Two of these beams, left and right, join the front and rear corners of a spraying drone's frame over a length of 650 mm, and 20,000 are needed a year. Measured from mid-length and the beam's axis, with y to the rear, a cast spigot made to suit the bore enters each end by 54 mm, with M5 screws from above and below at 9 and 45 mm from the end and 10 mm either side; covers lie on faces 60 mm apart, held by M4 screws on the centre line at y = -255, -126, -45, 9.5, 87.5, 165.5 and 243.5; latch plates lie on the outer face, 20 mm out, with M5 screws at y = ±234 (mid-height) and ±262 (16 mm up and down), and 12 mm locating pins rise from below at y = ±290. Two cable looms enter from inboard through a 136 x 36 mm grommet centred at y = -150, and full thrust bends the beam with up to 330 N m in the upright plane, in spray and rain.

The load is bending in one plane, and cables need a way inside, so this is a box standing on edge: 40 x 60 mm with a 2 mm wall, extruded in 6061-T6, sawn, drilled in a jig and anodised. Without holes its modulus is about 6,200 mm3. Taking off the window and the nut holes leaves about 5,300, so 330 N m gives 62 MPa, far below yield.

The window is milled in the inner wall only, near mid-height, where it costs little stiffness. A 2 mm wall holds fewer than three turns of thread, so the cover and latch screws get countersunk holes for flush rivet nuts. The spigots' screws pass through plain 5.5 mm holes. The locating holes are 13.5 mm, which leaves a 12 mm pin 0.75 mm a side.

Every hole in the top is repeated in the bottom. Turned over, the same beam fits the other side with its window still inboard and forward.

The model, in FreeCAD:

```python
"""Side beam."""

import math
import FreeCAD as App
import Part
from FreeCAD import Vector

CLEAR = {3: 3.4, 4: 4.5, 5: 5.5, 6: 6.6, 8: 8.4}
X, Y, Z = Vector(1, 0, 0), Vector(0, 1, 0), Vector(0, 0, 1)
RIVET_NUTS, RIVET_NUT_HEAD = {4: (6, 10, 5.5), 5: (7, 11.5, 6.5)}, 0.5  # small countersunk head: body, length as set, length of thread


def corners(x, y, centre=(0, 0)):
    return [(centre[0] + i * x, centre[1] + k * y) for i, k in ((1, 1), (-1, 1), (-1, -1), (1, -1))]


BEAM_W, BEAM_H, BEAM_WALL, BEAM_R = 40, 60, 2, 3
SIDE_END = 325
SPIGOT_SCREWS = ((12, 60), (9, 45))
SPIGOT_GAUGE = 10
BAY_SCREWS = (-255, -126, -45)
BEAM_WINDOW = (-200, -100, 36)  # between centres, and height
CRADLE_Y = (-14, 267)
CRADLE_MID = sum(CRADLE_Y) / 2
CRADLE_SCREWS = tuple(CRADLE_MID + y for y in (-117, -39, 39, 117))
LEG_Y = 290
LOCATOR_HOLE = 13.5
LATCH_SCREWS = ((234, 0), (262, 16), (262, -16))


def slot(a, b, w):
    """Face in y and z, with round ends about a and b."""
    r = w / 2
    return Part.Face(Part.Wire([
        Part.LineSegment(Vector(0, a, -r), Vector(0, b, -r)).toShape(),
        Part.Arc(Vector(0, b, -r), Vector(0, b + r, 0), Vector(0, b, r)).toShape(),
        Part.LineSegment(Vector(0, b, r), Vector(0, a, r)).toShape(),
        Part.Arc(Vector(0, a, r), Vector(0, a - r, 0), Vector(0, a, -r)).toShape(),
    ]))


def nut_hole(at, along, d):
    """For a rivet nut that lies flush in a thin wall."""
    r = RIVET_NUTS[d][0] / 2
    sink = Part.makeCone(r + RIVET_NUT_HEAD + 1, r, RIVET_NUT_HEAD + 1, at - along, along)
    return sink.fuse(Part.makeCylinder(r, 4 - RIVET_NUT_HEAD, at + along * RIVET_NUT_HEAD, along))


def wall_hole(at, along, d):
    return Part.makeCylinder(d / 2, BEAM_WALL + 2, at - along, along)


def joint_holes(axis, end, screws):
    return [wall_hole(axis * (s * (end - d)) + axis.cross(Z) * side + Z * (k * BEAM_H / 2), Z * -k, CLEAR[5])
            for d in screws for s, side in corners(1, SPIGOT_GAUGE) for k in (1, -1)]


SIDE_BEAM_BORES = [*joint_holes(Y, SIDE_END, SPIGOT_SCREWS[1]),
                   *(nut_hole(Vector(0, y, k * BEAM_H / 2), Z * -k, 4) for y in BAY_SCREWS + CRADLE_SCREWS for k in (1, -1)),
                   *(nut_hole(Vector(BEAM_W / 2, s * y, z), X * -1, 5) for s in (1, -1) for y, z in LATCH_SCREWS),
                   *(wall_hole(Vector(0, y, z), Z * -math.copysign(1, z), LOCATOR_HOLE) for y, z in corners(LEG_Y, BEAM_H / 2))]


def bar(w, h, r, half):
    """Solid bar along y with rounded long edges."""
    box = Part.makeBox(w, 2 * half, h, Vector(-w / 2, -half, -h / 2))
    return box.makeFillet(r, [e for e in box.Edges if e.Length > 2 * half - 1])


def beam(half):
    inside = bar(BEAM_W - 2 * BEAM_WALL, BEAM_H - 2 * BEAM_WALL, BEAM_R - BEAM_WALL, half)
    return bar(BEAM_W, BEAM_H, BEAM_R, half).cut(inside)


window = slot(*BEAM_WINDOW).extrude(Vector(-BEAM_W, 0, 0))
result = beam(SIDE_END).cut(window).cut(SIDE_BEAM_BORES)
Part.show(result)
```
